An optical sensor looks into a microwave guide and reports any arc, so that the power can be cut. The guide's wall is too thin to screw it into. This part is its seat.

- Datum: the guide's outer top face, on the sensor's axis.
- Guide: 6063 aluminium, wall 2 mm, with a 12.1 mm hole. It carries 6 kW at 2.45 GHz, so nothing may stand into it and no gap may leak.
- Sensor: thread M8 × 0.75, 8 mm long under a hexagon of 13 mm across flats. Its tip should end level with the guide's inner wall.
- Nearest fitting: 18 mm wide, centred 27 mm away.
- Load: the sensor's tightening torque; it weighs 15 g.
- Production: 20 a year, for dry room air.

In the bare wall the sensor would have 2 / 0.75 = 2.7 turns of thread. A boss that stands 6 mm above the wall and reaches 2 mm into it gives the full 8 mm, or more than ten turns. The same length sets the sensor's tip level with the inner wall, where it sees the guide without disturbing the wave.

I turn it from 6061 bar and braze it on, since a brazed seam closes the gap all round. A 12 mm spigot centres it in the guide's hole with 0.05 mm a side for the filler.

The outside is 16 mm. The sensor's hexagon measures 13 / cos 30° = 15 mm over its corners, so all of it rests on the boss. About 10 mm stay free to the nearest fitting.

Brazing softens the alloy, so the boss is aged afterwards to win back some strength in the thread.

The model, in build123d:

```python
"""Sensor boss."""

from build123d import *

PROBE_BOSS_H, PROBE_BOSSES = 6, {"Sensor boss": (16, 12, 2, 8, 0.75), "Detector boss": (20, 14, 5, 10, 1)}  # outside, spigot, guide's wall, thread, pitch
UP = Vector(0, 0, 1)


def spot(place, x=0, y=0, z=0):
    return (place * Pos(x, y, z)).position


def way(place, along=UP):
    return spot(place, *along) - place.position


def turned(*profile, place=Location(), mode=Mode.ADD):
    """Revolves a closed list of (diameter, z) about the z of place."""
    with BuildSketch(Plane(place * Plane.XZ.location)) as section:
        Polygon(*[(d / 2, z) for d, z in profile], align=None)
    revolve(section.sketch, Axis(place.position, way(place)), mode=mode)


name = "Sensor boss"

d, spigot, wall, thread, _ = PROBE_BOSSES[name]
with BuildPart() as boss:
    turned((thread, -wall), (spigot, -wall), (spigot, 0), (d, 0), (d, PROBE_BOSS_H), (thread, PROBE_BOSS_H))

result = boss.part
```
